Hollow shaft for the motor of a robot's wrist joint. It drives the gear's cam at up to 3,030 rpm and 0.42 N m. Positions count from the end that meets the cam.
- Cam: four M2 screws on Ø15.5, entering by 5. Its rim, bore 20.04, reaches over the shaft from 0 to 2 and centres it.
- Lip seal 20 × 28 × 4, from 3 to 7; it keeps grease in.
- Ball bearings: 20 × 32 × 7 from 8 to 15, and 17 × 26 × 5 from 32 to 37.
- Rotor: bore 26, from 17 to 29, bonded.
- Spring, bore 17.4, from 37 to 42.2. It pushes sliding clutch plates, bore 14, against a 14 × 1 circlip that starts at 46.8. The plates must turn with the shaft (0.25 N m).
- Encoder ring, bore 14, from 47.8 to 52.8, bonded.
- A Ø10 tube turns slowly inside.
- 6,000 a year.

A seal lip soon wears a groove in soft metal, so the shaft is C45, turned, then hardened and ground on the Ø20 track that the seal shares with the front bearing.

Diameters fall from the middle to both ends, so each part slides on from its own side. A Ø28 collar, 1.5 wide, stops the rotor. Beside it a low step of Ø23 stops the front bearing. The rotor's seat is Ø25.96, and another step stops the rear bearing at 32.

The bore is Ø11, half a millimetre clear of the inner tube all round. At the cam's end that leaves 4.5 mm of wall, enough for M2 threads 6 deep.

The Ø17 part runs on to 41.7 and guides the spring. The tail is Ø14 with a circlip groove of Ø13.4. A milled flat, 0.6 deep, turns the clutch plates and leaves 0.9 mm of wall, which is ample for 0.25 N m.

The model, in CadQuery:

```python
"""Small motor shaft. The end that meets the cam lies at z = -25, and the tail points up."""

import math
import cadquery as cq

LEAD_IN = 0.4
PILOT = 0.02  # play a side of a spigot in its bore
GRIP = 0.006  # interference a side of a bearing seat
PITCH = 0.4
DRILL_POINT = 140

front = -45  # front face of the housing
gear_length = 23.5
cam_thread = 2
front_bearing = (20, 32, 7)
rear_bearing = (17, 26, 5)
stack = (-6, 2)
rotor_bore = 13
deck = 8.5  # seat of the rear flange
shaft_bore = 5.5
tail_r = 7  # of the motor shaft
shaft_flat = 0.6  # drives the clutch plates
circlip = (13.4, 1, 3.5)  # DIN 471: groove, thickness and lug

REAR_FLANGE, REAR_SPIGOT = 6.5, 1.5
SEAL_WIDTH = 4
STAR = 2
LINING = 0.5
CLUTCH_PLATE = 0.8
CLUTCH_ROOM = 0.5
PIN_STROKE = 2.5
PIN_SLEEVE, SLEEVE_SINK = (8, 8), 7  # drill bush DIN 179
ENCODER = 5

back = front - 0.5  # of the output flange, on the gear
gear_end = back + gear_length
shaft_end = gear_end - 3
cam_screw_r = (front_bearing[0] / 2 + shaft_bore) / 2
front_seat = gear_end + SEAL_WIDTH + 1
rear_seat = deck - REAR_SPIGOT
floor = deck + REAR_FLANGE
pin_seat = floor - SLEEVE_SINK + PIN_SLEEVE[1]
star = pin_seat + PIN_STROKE
clutch = (star - LINING - CLUTCH_PLATE, star + STAR + LINING + CLUTCH_PLATE)
fast_ring = clutch[1] + circlip[1]
groove = (clutch[1] - 0.1, fast_ring)

front_r, rear_r, seat = front_bearing[0] / 2 + GRIP, rear_bearing[0] / 2 + GRIP, rotor_bore - PILOT
stop, low, high, end = front_seat + front_bearing[2], stack[0] - 2, stack[1] + 2, fast_ring + ENCODER
tail, root, step = tail_r - PILOT / 2, circlip[0] / 2, clutch[0] - CLUTCH_ROOM

motor_shaft_profile = [
    (shaft_bore, shaft_end),
    (front_r - 0.3, shaft_end),
    (front_r, shaft_end + 0.3),
    (front_r, stop),
    (front_r + 1.5, stop),
    (front_r + 1.5, low - 1.5),
    (rotor_bore + 1, low - 1.5),
    (rotor_bore + 1, low),
    (seat, low),
    (seat, high - LEAD_IN),
    (seat - LEAD_IN, high),
    (rear_r + 1.2, high),
    (rear_r + 1.2, rear_seat),
    (rear_r, rear_seat),
    (rear_r, step - 0.3),
    (rear_r - 0.3, step),
    (tail, step),
    (tail, groove[0]),
    (root, groove[0]),
    (root, groove[1]),
    (tail, groove[1]),
    (tail, end - 0.3),
    (tail - 0.3, end),
    (shaft_bore, end),
]
piece = cq.Workplane("XZ").polyline(motor_shaft_profile).close().revolve(360, (0, 0), (0, 1))

flat = (
    cq.Workplane("XY")
    .box(2, 2 * tail_r, 20, centered=(False, True, False))
    .translate((shaft_flat - tail_r - 2, 0, step))
)
piece = piece.cut(flat)

# tapped holes for the cam screws
depth = 2.5 * cam_thread + 1
core_r, core_depth = (cam_thread - PITCH) / 2, depth + 2 * PITCH
point = core_r / math.tan(math.radians(DRILL_POINT / 2))
tool = (
    cq.Workplane("XZ")
    .polyline([
        (0, 0),
        (cam_thread / 2, 0),
        (cam_thread / 2, depth),
        (core_r, depth),
        (core_r, core_depth),
        (0, core_depth + point),
    ])
    .close()
    .revolve(360, (0, 0), (0, 1))
    .val()
)
motor_shaft_holes = (
    cq.Workplane("XY", origin=(0, 0, shaft_end))
    .polarArray(cam_screw_r, 45, 360, 4)
    .eachpoint(lambda loc: tool.moved(loc), useLocalCoordinates=True)
)

result = piece.cut(motor_shaft_holes)
```
